At its undriven end, a robot cleaner's floor roller needs a plug that carries its steel bearing pin. z = 0 is the end face of the roller's core, positive outward.

The core is an ABS tube of radius 8.5. Its socket is 11.8 in diameter with a flat 5.1 from the axis, 8.5 deep and tapered by 0.55°. The pin is 3.0 × 12 and must stand out to z 10. It runs in a bush at z 4.5 to 8.5, inside a fixed cap. The cap's face is at z 2.3, and a recess 7.2 in diameter leads from there to the bush.

Hair creeping along the pin is what kills these bearings, so make its way difficult. The roller turns at 1,300 rpm. If the machine lands on it, this end takes 21 N at the bush. We fit one per machine, 60,000 a year.

Hair decides the outer shape. A hub 6.4 in diameter stands on the flange and enters the cap's recess by 1.7, with 0.4 round it, and the flange runs 0.3 from the cap. Hair would have to turn two corners to reach the bush.

The plug is moulded in PA6, which is tough enough to hold two press fits. Its spigot is 8 long, follows the socket's taper and is 0.04 larger in radius, so it grips all along; the flat makes it turn with the core.

The pin is pressed 6 deep into a 2.95 bore with a lead-in. At 21 N, 2.5 beyond the hub, the seat's edge sees 21 / (3 × 6) + 6 × 115 / (3 × 36) = 7.6 MPa, which is low for PA6.

From inside, the spigot is hollowed to 7.4, leaving walls of 2.2 to 2.4, or 1.4 to 1.6 at the flat, and a floor of 1.2 under the pin. If the hollow stopped at that floor, at z -3.2, a ring 4.5 thick and 5.2 high would be left round the pin, about twice the other walls. It would sink or form voids, just where both press fits need a true shape. So the hollow goes on to z 0 as a groove round the pin's seat, 5.4 in diameter inside and 7.1 outside; that leaves 1.2 round the pin and 2 in the flange.

The model, in CadQuery:

```python
"""Roller idle end. Its hub holds the steel pin and reaches into the cap, which keeps hair off the bush."""

import math

import cadquery as cq

DRAFT = 0.6  # degrees
SPIGOT_DRAFT = 0.55
LEAD_IN = 0.3  # chamfer where a shaft is pressed in
CORE_R = 8.5
CORE_BORE = 4.9
CORE_SOCKET = 5.9
SPIGOT_L = 8
IDLE_PIN = (3, 12)
IDLE_PIN_Z = -2


def core_spigot(by=0):
    """The flat drives the roller's end."""
    flat = CORE_BORE + 0.2 + by
    flat_end = flat - SPIGOT_L * math.tan(math.radians(SPIGOT_DRAFT))
    beyond_flat = (
        cq.Workplane("XZ")
        .polyline([(flat, 0), (10, 0), (10, -SPIGOT_L), (flat_end, -SPIGOT_L)])
        .close()
        .extrude(10, both=True)
    )
    return (
        cq.Workplane("XY")
        .circle(CORE_SOCKET + by)
        .extrude(-SPIGOT_L, taper=SPIGOT_DRAFT)
        .cut(beyond_flat)
    )


def roller_end():
    """Flange and spigot; z points away from the core."""
    return cq.Workplane("XY").circle(CORE_R).extrude(2).union(core_spigot(0.04))


boss = cq.Workplane("XY", origin=(0, 0, 2)).circle(3.2).extrude(2, taper=DRAFT)
hollow = cq.Workplane("XY", origin=(0, 0, -SPIGOT_L)).circle(7.4 / 2).extrude(SPIGOT_L, taper=1)
# the pin's seat stands free in the hollow, so no wall is thick
seat = cq.Workplane("XY").circle(2.7).extrude(IDLE_PIN_Z - 1.2, taper=DRAFT)

pin_bore = IDLE_PIN[0] - 0.05

result = (
    roller_end()
    .union(boss)
    .cut(hollow)
    .union(seat)
    .faces(">Z")
    .workplane(origin=(0, 0, 4))
    .cskHole(pin_bore, pin_bore + 2 * LEAD_IN, 90, depth=4 - IDLE_PIN_Z)
)
```
